The glazed door of a benchtop vacuum oven weighs about 8 kg and swings 120° on a fixed, zinc-plated steel pin at its lower corner. We need the bearing between pin and door.

- Pin: upright, 7.8 mm in diameter, standing 14 mm above a collar 15.6 mm in diameter, with two flats 13 mm apart. The collar carries the door's weight.
- Door: a 6 mm steel stop plate with a reamed 10 mm hole on the pin's axis. Its underside must ride 0.8 mm above the collar. Directly over the plate lies the door's 1 mm skin, with a 10.6 mm hole; above that there is free space.

The worst side load comes when someone pushes the fully open door with 80 N at the handle, 431 mm from the pin. The plate then strikes a stop 25 mm from the pin, and the bearing takes about 1.4 kN. It works in room air near a warm door. We build 2,000 ovens a year, with one bearing in each.

The bearing has two jobs: it carries the door's weight on the collar and a side load of 80 x 431 / 25 = 1,380 N on the pin. One flanged bush does both.

I turn it from phosphor bronze, which slides well on plated steel. Seat and bore are cut in one chucking, so they run true to each other.

The flange is 14 mm in diameter and 0.8 mm thick, which sets the door's height. The weight of 80 N puts less than 1 MPa on it. The body is 10.05 mm in diameter, a press fit of 0.05 mm in the plate, and passes the skin's 10.6 mm hole freely. The bore is 8 mm. Even if pressing closes it by the full 0.05 mm, 0.15 mm of play is left on the pin.

The body is 12 mm long, but only the plate's 6 mm backs it firmly. There the side load gives 1,380 / (7.8 x 6) = 29 MPa, which bronze bears at this slow swing. A chamfer at the far end leads it into the plate.

CAD program (CadQuery, mm):

```python
"""Hinge bush, drawn upside down: z = 0 is the underside of the stop plate, and +z points down to the collar."""

import cadquery as cq

PIN_D = 8
BUSH_D = 10
BUSH_RIM_D = 14
BUSH_RIM = 0.8
SOCKET_L = 12

bore, r, length = PIN_D / 2, (BUSH_D + 0.05) / 2, SOCKET_L

# Corners are (radius, z).
result = (
    cq.Workplane("XZ")
    .polyline(
        [
            (bore, BUSH_RIM - 0.3),
            (bore + 0.3, BUSH_RIM),
            (BUSH_RIM_D / 2, BUSH_RIM),
            (BUSH_RIM_D / 2, 0),
            (r, 0),
            (r, 0.6 - length),
            (r - 0.3, -length),
            (bore, -length),
        ]
    )
    .close()
    .revolve(360, (0, 0, 0), (0, 1, 0))
)
```
